The robot's white head needs hair: a raised blue piece on top that guests read as a hairstyle from across the room and that frames the lit face. It carries nothing, but gets dusted, and bumped in the van.

The head is a smooth moulding, a slightly squared ellipsoid (exponent 2.3), 208 mm wide and 214 mm from front to back, with its top 107 mm above its centre. From that centre: the face window's top edge is 41 mm up, at the front. A round ear pod on each side, blended into the head, reaches about 62 mm up at its middle. The piece must stay clear of both. The head has no holes up there and should get none, since its inside is visible through the window. One per robot, 120 a year, painted by us.

Without holes in the head, the crown is bonded. Its inside follows the head's surface at 0.2 mm, the glue line. The head is moulded nylon and comes out up to about half a percent over or under its size, 0.5 mm a side. The crown still seats, since it is less than half a dome. On a large head it sits about 0.6 mm higher, with 0.2 - 0.5 + 0.6 = 0.3 mm of glue at the top and next to none at the rim. On a small one it sinks about 0.7 mm, until its top touches, still clear of the window, and the rim has up to about 0.4 mm. So it is bedded in an elastic polyurethane glue that fills such a gap.

A double-curved shell with a sculpted front, 120 times a year, doesn't pay for a tool. Sintered PA12 takes any shape, sands well and holds paint.

The shell is 2.2 mm thick at the left side and the left of the back, enough for a visible edge. In front it swells by up to 4 mm into a brow that shades the face window. Its lower edge starts 42 mm above the head's centre, a millimetre over the window, passes over the ear pods at about 78 mm and ends at 87 mm at the back.

An even cap would look like a helmet. So a lock of hair starts from a parting and sweeps over the right brow. It stands 1.6 mm higher on top, runs on at that height down the right side and the right half of the back, which are so 3.8 mm thick, and grows to about 13 mm of total thickness at the front, where its edge throws a shadow.

The part in CadQuery (millimetres):

```python
"""Crown, in its place on the robot: the floor is z = 0, the head's centre is at (0, -2, 1390), the face looks toward -y and her right is -x."""

import math
import cadquery as cq

BOND = 0.2
HEAD_Y = -2
HEAD_Z = 1390
HEAD_HALF, HEAD_DEEP, HEAD_UP, HEAD_DOWN, HEAD_FULL = 104, 107, 107, 121, 2.3
TRIM_T, BROW = 2.2, 4  # the crown stands proud by this, and by the brow at the front
CROWN_EDGE = [(-130, 1432), (-84, 1432), (-26, 1463), (40, 1476), (130, 1478), (130, 1520), (-130, 1520)]  # y, z
FRINGE, FRINGE_T, FRINGE_BROW = [(-76, 1436), (-40, 1437), (0, 1444), (25, 1455), (20, 1478), (8, 1496), (0, 1520)], 1.6, 7  # x, z: the lock that sweeps over her right brow from the parting


def sin(degrees):
    return math.sin(math.radians(degrees))


def cos(degrees):
    return math.cos(math.radians(degrees))


def ring(at, half, front, back, full=2, count=32):
    """Points round a section in the plane at. full: 2 is an ellipse, 3 and more is squarer."""
    points = []
    for k in range(count):
        u, v = -sin(360 * k / count), cos(360 * k / count)
        reach = (abs(u) ** full + abs(v) ** full) ** (-1 / full)
        points.append(at.toWorldCoords((half * u * reach, (back if v > 0 else front) * v * reach, 0)))
    return points


def skin(rings, wall=0, past=(0, 0)):
    """The solid through rings of points, or the room one wall inside it. past: how far each flat end moves out."""
    wires, last = [], len(rings) - 1
    for k, points in enumerate(rings):
        count, moved = len(points), []
        for j, point in enumerate(points):
            around = points[(j + 1) % count] - points[j - 1]
            along = rings[min(k + 1, last)][j] - rings[max(k - 1, 0)][j]
            moved.append(point - around.cross(along).normalized() * wall)
        if k in (0, last):
            axis = (points[count // 4] - points[0]).cross(points[count // 2] - points[0]).normalized()
            shift = past[1] if k else -past[0]
            moved = [q + axis * (shift - (q - points[0]).dot(axis)) for q in moved]
        edge = cq.Edge.makeSpline(moved, periodic=True, parameters=list(range(count + 1)))
        wires.append(cq.Wire.assembleEdges([edge]))
    return cq.Solid.makeLoft(wires)


def level(x, y, z):
    return cq.Plane((x, y, z), (1, 0, 0), (0, 0, 1))


def skull(wall=0, brow=0):
    """The head without its ears, or the surface one wall inside it; brow swells the front."""
    rings = []
    for k in range(25):
        u, v = cos(-76 + 6.7 * k), sin(-76 + 6.7 * k)
        reach = (u ** HEAD_FULL + abs(v) ** HEAD_FULL) ** (-1 / HEAD_FULL)
        z = HEAD_Z + (HEAD_UP if v > 0 else HEAD_DOWN) * v * reach
        rings.append(ring(level(0, HEAD_Y, z), HEAD_HALF * u * reach, (HEAD_DEEP + brow) * u * reach, HEAD_DEEP * u * reach, HEAD_FULL))
    return cq.Workplane(obj=skin(rings, wall, (-wall, -wall)))


def head_trim(edge, outside):
    """A raised cap on the head, bounded from the side by edge."""
    return (
        cq.Workplane("YZ")
        .polyline(edge)
        .close()
        .extrude(HEAD_HALF + 20, both=True)
        .intersect(outside)
    )


fringe = (
    cq.Workplane("XZ")
    .moveTo(*FRINGE[0])
    .spline(FRINGE[1:4], includeCurrent=True)
    .spline(FRINGE[4:], includeCurrent=True)
    .lineTo(-HEAD_HALF, FRINGE[-1][1])
    .lineTo(-HEAD_HALF, FRINGE[0][1])
    .close()
    .extrude(HEAD_DEEP + 30, both=True)
    .intersect(head_trim(CROWN_EDGE, skull(-BOND - TRIM_T - FRINGE_T, BROW + FRINGE_BROW)))
)
crown = (
    head_trim(CROWN_EDGE, skull(-BOND - TRIM_T, BROW))
    .union(fringe)
    .cut(skull(-BOND))
)

result = crown
```
